- This part is the side wall of the boiler in an oil diffusion pump. It has high vacuum inside and air outside (0.1 MPa). Heights are from its lower end.
- Bottom joint: a steel floor cup, 159 mm outside and 154 bore at the joint.
- Top joint, 95 up: a steel shell, also 159 outside and 154 bore. Both joints must be vacuum-tight.
- Side outlet: a pipe meets the wall on a level axis 64 up. There it is about 49 outside and 44 bore.
- A jet stack with a foot 148.4 across is lowered through from above and stands on the floor, 16 below the datum. It must pass the joints freely and stay centred within 1 mm.
- Oil at about 220 °C stands up to 21 above the datum and must not run into the outlet.
- 400 a year.

The jet stack's foot decides the bore. At 150 mm it leaves 0.8 a side round the 148.4 foot, which keeps the stack within the 1 mm asked. The out-of-round of raw tube could use that up, so the part is turned from 159 x 6.3 mild steel tube, which also welds readily to its steel neighbours.

Each end opens from 150 to 154 over 8 mm. The wall there is 2.5, equal to the parts it butts against. The foot can stray 0.8 off centre, as far as the 150 bore, so the weld bead can stand 2 mm proud before it reaches the foot's path, and the upper cone guides the foot in.

The 44 mm side hole matches the pipe's bore. Its lower edge is 64 - 22 = 42 up, well over the oil at 21. Its upper edge stops 1 mm short of the top cone, so the hole is cut wholly in the full 4.5 wall.

Air pressure stresses the thin ends to only 0.1 × 79.5 / 2.5 = 3.2 MPa.

CAD program (OpenSCAD, mm):

```openscad
// Boiler tube. Its lower end lies on z = 0. Names that end in _Z are heights over the pump's base, where that end is at BOILER_Z.

$fn = 180;

BORE = 150;
BOILER_D = 159;
SEAM_Z = 175;
FLOOR_Z = 54;
FLOOR_RIM = 26;
LEAD_IN = 8;  // the bore opens to the neighbour's at each butt weld: room for the bead, and a lead-in for the stack
BOILER_Z = FLOOR_Z + FLOOR_RIM;
SHELL_T = 2.5;
BOILER_L = SEAM_Z - BOILER_Z;
SEAM_BORE = BOILER_D - 2 * SHELL_T;
PIPE_Z = 144;
BOILER_PORT = 44;

// Drill through one side of a round wall, along +x.
module radial_hole(d, radius, z) {
    translate([radius / 2, 0, z])
        rotate([0, 90, 0])
            cylinder(d = d, h = radius);
}

difference() {
    rotate_extrude()
        polygon([
            [SEAM_BORE / 2, 0],
            [BOILER_D / 2, 0],
            [BOILER_D / 2, BOILER_L],
            [SEAM_BORE / 2, BOILER_L],
            [BORE / 2, BOILER_L - LEAD_IN],
            [BORE / 2, LEAD_IN]
        ]);
    radial_hole(BOILER_PORT, BOILER_D / 2, PIPE_Z - BOILER_Z);
}
```
